- One third of a mecanum tyre, clamped round a hub with two others. It must lift off for disposal with the wheel still on its leg.
- Hub: 105 mm across; at the middle of this third a key stands 2 mm proud, 10 mm round the rim, 12 mm along the axis.
- Five rollers 24° apart, 17 mm across at the crown and 41.5 mm long over their bushes, on loose 3 x 57 mm axles. Axle middles lie at 65 mm radius, slanted 45° like a left-hand thread.
- A 2.5 mm plate shuts the axle holes on one face. Its four 2.9 mm tapping screws sit at 55.5 mm radius, at -55, -31, -7 and 17° from the key, anticlockwise as seen on that face.
- Fixed bodies 102 mm across begin 19 mm from the wheel's middle. On the face away from the plate they widen to 106 mm at 26.5 mm. From 33.7 mm on, screw heads stand 2.2 mm proud of them.
- Nothing but rollers may reach 73.5 mm radius.
- One roller may carry 50 N.
- Sixty a year.

Five holes at 45° through two flanges would need a jig to drill. Sintered in PA12, they come out round and in line at 3.2 mm, and no mould has to pay for itself on sixty pieces.

A 3.2 mm rim joins two toothed flanges, 47.5 mm wide overall, or 50 mm with the plate; the lugs bring it to 66 mm. Each roller lies in a pocket 0.4 mm clear of its crown, with 0.4 mm of end play at each end. The holes are blind at one end and open under the plate, so the axles need no fixing of their own. The wall outside each hole is thinnest at the plate, where the slanted hole reaches 70.47 mm radius. A flange of 70.5 mm would leave 0.03 mm there, too little to sinter. Both flanges are therefore 71.3 mm in radius, which leaves 0.8 mm and keeps them 2.2 mm inside the rollers' 73.5 mm.

A straight cut between thirds would run through the slanted rollers, so the ends step 19° each way to follow them. At each joint the lugs on either face take two M3 bolts. A 0.4 mm split lets the bolts draw the ring tight on the hub, and a window over the key takes the torque. The lugs start at 54 mm radius, 1 mm outside the widest fixed body, and end 33 mm from the wheel's middle, 0.7 mm short of the screw heads.

The model, in CadQuery:

```python
"""Left carrier."""

import math
import cadquery as cq

WHEEL_R = 73.5
PLAY = 0.3  # between printed faces that slide or plug together
CLEAR = {2: 2.2, 2.5: 2.9, 3: 3.4, 4: 4.5}
TAPPING_PILOT = 2.3
HUB_R = 52.5
KEY_W = 10
KEY_L = 12
ROLLERS, SEGMENTS, ROLLER_ANGLE = 15, 3, 45
PITCH, SPAN = 360 / ROLLERS, 360 / SEGMENTS
ROLLER_R = 8.5
ROLLER_L = 40
BUSH_FLANGE_T = 0.75
ROLLER_PLAY = 0.4
ROLLER_CIRCLE = WHEEL_R - ROLLER_R
AXLE_L = 57
AXLE_HOLE = 3.2
AXLE_SHIFT = 1.5
TYRE_HALF, TOOTH_Z, TYRE_R, TYRE_EDGE_R, RIM_R = 25, 12, 71.3, 68, 55.7  # TYRE_R leaves a 0.8 wall outside the axle holes at the keeper
SKEW = 19  # the ends of a segment follow the rollers, degrees each way
SPLIT = 0.4  # the bolts draw this gap shut, which stretches the ring on to the hub
LUG_T, LUG_H, LUG_R0, LUG_R1, LUG_CORNER = 5.5, 8, 54, 70, 3.5
LUG_BOLT_R, LUG_BOLT_Z = (58, 66), 29.3
KEEPER_T = 2.5
KEEPER_SCREW_R = 55.5
ROLLER_TURNS = [(k - 2) * PITCH for k in range(ROLLERS // SEGMENTS)]
KEEPER_TURNS = [(k - 1.5) * PITCH for k in range(4)]


def polar(r, angle):
    return r * math.cos(math.radians(angle)), r * math.sin(math.radians(angle))


def block(x0, x1, y0, y1, z0, z1):
    """The box between these faces."""
    (x0, x1), (y0, y1), (z0, z1) = sorted((x0, x1)), sorted((y0, y1)), sorted((z0, z1))
    return cq.Workplane("XY", origin=(x0, y0, z0)).box(x1 - x0, y1 - y0, z1 - z0, centered=False)


def turned(body, angle):
    """The body turned about the wheel's axis."""
    return body.rotate((0, 0, 0), (0, 0, 1), angle)


def ring(points, start, arc):
    """These (radius, height) corners revolved about the wheel's axis, from the start angle on."""
    return turned(cq.Workplane("XZ").polyline(points).close().revolve(arc, (0, 0, 0), (0, 1, 0)), start)


def roller_plane(turn):
    """The middle of a roller, z along its axle."""
    return cq.Plane(
        cq.Location((0, 0, 0), (0, 0, 1), turn)
        * cq.Location((ROLLER_CIRCLE, 0, 0), (1, 0, 0), -ROLLER_ANGLE)
    )


def make_right_carrier():
    """A third of a right-handed tyre: a rim, two toothed flanges and four clamp lugs."""
    half = [(HUB_R, 0), (RIM_R, 0), (RIM_R, TOOTH_Z), (TYRE_R, TOOTH_Z), (TYRE_R, TYRE_HALF - KEEPER_T), (TYRE_EDGE_R, TYRE_HALF), (HUB_R, TYRE_HALF)]
    pocket_r, thrust = ROLLER_R + 0.4, ROLLER_L / 2 + BUSH_FLANGE_T + ROLLER_PLAY
    upper, lower = [ring([(r, side * z) for r, z in half], side * SKEW - SPAN / 2, SPAN) for side in (1, -1)]
    carrier = upper.union(lower)

    # Roller pockets, the neighbours' included
    for turn in [ROLLER_TURNS[0] - PITCH, *ROLLER_TURNS, ROLLER_TURNS[-1] + PITCH]:
        carrier = carrier.cut(
            cq.Workplane(roller_plane(turn))
            .pushPoints([(pocket_r, 0)])
            .slot2D(4 * pocket_r, 2 * pocket_r)
            .extrude(thrust, both=True)
        )

    # Seat of the keeper
    carrier = carrier.cut(
        cq.Workplane("XY", origin=(0, 0, TYRE_HALF - KEEPER_T)).circle(WHEEL_R).extrude(KEEPER_T)
    )

    # Lugs, splits and bolt holes at both ends
    for side in (1, -1):
        split_angle = SPAN / 2 + side * SKEW
        for end, angle in ((-1, split_angle), (1, split_angle - SPAN)):
            lug = (
                block(LUG_R0, LUG_R1, 0, end * (SPLIT / 2 + LUG_T), side * (TYRE_HALF - KEEPER_T - 0.5), side * (TYRE_HALF + LUG_H))
                .edges("|Y")
                .edges(">Z" if side > 0 else "<Z")
                .fillet(LUG_CORNER)
            )
            split = block(HUB_R - 2, WHEEL_R, -SPLIT / 2, SPLIT / 2, -side * PLAY, side * 2 * TYRE_HALF)
            bolts = (
                cq.Workplane("XZ")
                .pushPoints([(r, side * LUG_BOLT_Z) for r in LUG_BOLT_R])
                .circle(CLEAR[3] / 2)
                .extrude(-end * 2 * LUG_T)
            )
            carrier = carrier.union(turned(lug, angle)).cut(turned(split, angle)).cut(turned(bolts, angle))
        # Play in the step between the two halves of the rim
        step = [(HUB_R - 1, -PLAY), (WHEEL_R, -PLAY), (WHEEL_R, PLAY), (HUB_R - 1, PLAY)]
        carrier = carrier.cut(ring(step, side * SPAN / 2 - SKEW, 2 * SKEW))

    # Axle holes, open under the keeper
    axle_z0, axle_z1 = AXLE_SHIFT - AXLE_L / 2 - PLAY, AXLE_L / 2 + 8
    for turn in ROLLER_TURNS:
        carrier = carrier.cut(
            cq.Workplane(roller_plane(turn))
            .workplane(offset=axle_z0)
            .circle(AXLE_HOLE / 2)
            .extrude(axle_z1 - axle_z0)
        )
    carrier = carrier.cut(
        cq.Workplane("XY", origin=(0, 0, TYRE_HALF - 10.5))
        .pushPoints([polar(KEEPER_SCREW_R, SKEW + turn) for turn in KEEPER_TURNS])
        .circle(TAPPING_PILOT / 2)
        .extrude(10.5)
    )

    # Window for the hub's key
    return carrier.cut(
        block(HUB_R - 2, RIM_R + 1, -KEY_W / 2 - 0.1, KEY_W / 2 + 0.1, -KEY_L / 2 - 0.1, KEY_L / 2 + 0.1)
    )


result = make_right_carrier().mirror("XZ")
```
